A pipette's tip ejector needs a push rod from thumb button to ejector sleeve. Heights are from the underside of the handle's lower guide wall, with the rod at rest.

- Guides: two 2.75 mm holes, at 0 to 2.3 and 26.2 to 28. The underside at 0 must stop the rod's return.
- Button: a 2.42 mm hole from 49.5 up to its floor at 56.5, for a press fit.
- Spring: 4 mm outside, 3 mm inside, standing on the upper guide wall. It pushes up with 3 to 7 N on a DIN 6799 1.9 clip, whose lower face is at 48.95.
- Sleeve: socket floor at -55. A latch reaches 0.3 mm into the rod's surface, its lower face at -53.5. The sleeve must pull off downward by hand.

Travel is 7 mm down. The thumb gives 25 N, up to 7 mm off the axis. Steam at 121 °C. Quantity: 50,000 a year.

At this quantity heading from wire wastes almost nothing, and 304 resists the steam. The rod is 2.5 mm wire, 111.5 mm long. One upset forms a collar 3.5 mm across and 1.2 mm thick, which meets the lower guide wall and stops the return.

The weakest section is the 1.9 mm clip groove. If the button's guide took none of the off-centre push, bending there would be 25 x 7 / 0.67 = 260 MPa, which work-hardened wire can bear.

The clip takes the return spring, so the spring never pulls at the button's press fit. The upper end is knurled for that fit, and the ends are chamfered.

The latch groove near the lower end is also 1.9 mm across and 1.2 mm wide. Its lower side slopes at 45°: the latch lifts the sleeve on the return stroke, yet rides out over the slope when the user pulls. Both grooves are too deep to roll, so they are turned after heading.

CAD program (CadQuery, mm):

```python
"""Ejector rod, upright, with Z = 0 at its lower end, 55 mm below the brief's datum.

The _Z constants count from 55.5 mm below that datum, so STOP_Z is the datum itself. The knurl at the upper end is not drawn.
"""

import cadquery as cq

STOP_Z = 55.5
ROD_D = 2.5
ROD_Z = (0.5, 112)
ROD_COLLAR = 3.5
ROD_GROOVE = 1.9
ROD_GROOVE_Z = (2, 3.2)
LATCH_DEPTH = (ROD_D - ROD_GROOVE) / 2
BUTTON_BOSS_Z = 105
ROD_CLIP = (ROD_GROOVE, 4.5, 0.5)
CLIP_PLAY = 0.05
ROD_CLIP_Z = BUTTON_BOSS_Z - ROD_CLIP[2] - CLIP_PLAY


def turned(points):
    """A closed outline of (radius, z) corners, revolved about the Z axis."""
    return cq.Workplane("XZ").polyline(points).close().revolve(360, (0, 0, 0), (0, 1, 0))


def rod_profile():
    r, length, collar = ROD_D / 2, ROD_Z[1] - ROD_Z[0], STOP_Z - ROD_Z[0]
    return [(0, 0), (r - 0.4, 0), (r, 0.7), (r, collar - 1.2), (ROD_COLLAR / 2, collar - 1.2), (ROD_COLLAR / 2, collar),
            (r, collar), (r, length - 0.5), (r - 0.3, length), (0, length)]


r, groove = ROD_D / 2, ROD_GROOVE / 2
low, high = [z - ROD_Z[0] for z in ROD_GROOVE_Z]
clip_low, clip_high = [z - ROD_Z[0] for z in (ROD_CLIP_Z, BUTTON_BOSS_Z)]

latch_groove = turned([(groove, low), (r, low - LATCH_DEPTH), (ROD_D, low), (ROD_D, high), (groove, high)])
clip_groove = turned([(groove, clip_low), (ROD_D, clip_low), (ROD_D, clip_high), (groove, clip_high)])

rod = (
    turned(rod_profile())
    .cut(latch_groove)  # the latch's groove, with a 45 deg slope
    .cut(clip_groove)  # an E-clip takes the spring, so that nothing pulls at the button
)

result = rod
```
